The battery of a garden robot sits in a bay that opens downward, and this part closes it. From the bay's centre and the housing's underside as z = 0, the mouth is 72 mm along x and 128 mm along y, with screw holes for 3.9 mm screws at (-24, ±75), (26, ±75) and (±46, 0). A foam gasket, 5 mm wide and 3 mm thick, surrounds the mouth and seals when squeezed by 1 mm. The 0.35 kg battery's lower face is at z = 4, and a 9 mm foam pad under it should be pressed to 6 mm. Grass, stones and hose water meet it from below; it may reach down to z = -10. Yearly need: 30,000.

The gasket decides this part: it must be squeezed evenly, however hard the owner drives the screws. Bosses of 8.6 mm rise 2 mm from the plate and land on the housing, so the gap is always 2 mm and the 3 mm foam loses its 1 mm. The same plane leaves 6 mm for the battery's pad.

The plate is 106 x 164 mm and 3 mm thick. Up to 78 mm lies between neighbouring screws, so I choose PA6-GF30 for stiffness and for toughness against stones. Its slight swelling does no harm with 4.4 mm holes round 3.9 mm screws.

A tapered rim reaches 2.5 mm into the mouth and centres the hatch while the first screw is started. The owner must press the hatch in by hand for this, until the gasket touches the housing: the free 9 mm pad holds it 3 mm off its seat, which leaves the rim 0.5 mm short of the mouth. The whole shape draws straight out of a two-part mould.

The part in build123d (millimetres):

```python
"""Hatch. z = 0 is the housing's underside; the bay's centre is at x = 62, y = 0."""

import math
from build123d import *

DRAFT = 1.0
CLEAR_4 = 4.4
BOSS_4 = 8.6
BAY = [(26, 64, 4), (98, 64, 4)]
HATCH_SCREWS = [*((x, side * 75) for x in (38, 88) for side in (-1, 1)), (BAY[0][0] - 10, 0), (BAY[1][0] + 10, 0)]
HATCH_THICK = 3
GASKET_THICK = 3
GASKET_SQUEEZE = 1


def lean(height, angle=DRAFT):
    return abs(height) * math.tan(math.radians(angle))


def outline(corners, plane=Plane.XY, grow=0.0):
    """A face with rounded corners (u, v, radius), grown all round."""
    clockwise = sum(p[0] * q[1] - p[1] * q[0] for p, q in zip(corners, [*corners[1:], corners[0]])) < 0
    corners = corners[::-1] if clockwise else corners
    points, ends = [Vector(c[0], c[1]) for c in corners], []
    for k, p in enumerate(points):
        a, b = (points[k - 1] - p).normalized(), (points[(k + 1) % len(points)] - p).normalized()
        half, convex = math.radians(a.get_angle(b)) / 2, math.copysign(1, b.cross(a).Z)
        inward, r = (a + b).normalized(), corners[k][2] and max(corners[k][2] + convex * grow, 0.3)
        p -= inward * (convex * grow / math.sin(half))
        ends.append((p + a * (r / math.tan(half)), p + inward * (r / math.sin(half) - r), p + b * (r / math.tan(half)), r))
    edges = []
    for k, end in enumerate(ends):
        edges += [Edge.make_line(ends[k - 1][2], end[0])] + ([Edge.make_three_point_arc(*end[:3])] if end[3] else [])
    face = Face(Wire(edges))
    return plane * (face if face.normal_at().Z > 0 else -face)


def both_sides(corners):
    return [*corners, *((u, -v, r) for u, v, r in reversed(corners))]


def plan(half, z=0.0, grow=0.0):
    """A level outline, from its right half."""
    return outline(both_sides(half), Plane.XY.offset(z), grow)


def drafted(half, z0, z1, grow=0.0, angle=DRAFT):
    """A plan that narrows by the draft from z0 to z1."""
    solid = Solid.extrude_taper(plan(half, z0, grow), (0, 0, abs(z1 - z0)), angle)
    return solid if z1 > z0 else solid.rotate(Axis((0, 0, z0), (1, 0, 0)), 180)


def peg(d, z0, z1, at=(0, 0), angle=DRAFT):
    """A round boss or core pin that narrows by the draft from z0 to z1."""
    base = Plane(origin=(*at, z0), x_dir=(1, 0, 0), z_dir=(0, 0, z1 - z0))
    return Solid.make_cone(d / 2, d / 2 - lean(z1 - z0, angle), abs(z1 - z0), base) if angle else Solid.make_cylinder(d / 2, abs(z1 - z0), base)


def hatch_plan():
    return [(BAY[0][0] - 17, 82, 12), (BAY[1][0] + 17, 82, 12)]


top = GASKET_SQUEEZE - GASKET_THICK
with BuildPart() as hatch:
    add(drafted(hatch_plan(), top, top - HATCH_THICK))
    add([peg(BOSS_4, top - 1, 0, at) for at in HATCH_SCREWS])
    add(drafted(BAY, top - 1, 2.5, -0.5, 5) - drafted(BAY, 2.5, top - 1, -2.8, 5))
    add([peg(CLEAR_4, top - HATCH_THICK, 0, at) for at in HATCH_SCREWS], mode=Mode.SUBTRACT)

result = hatch.part
```
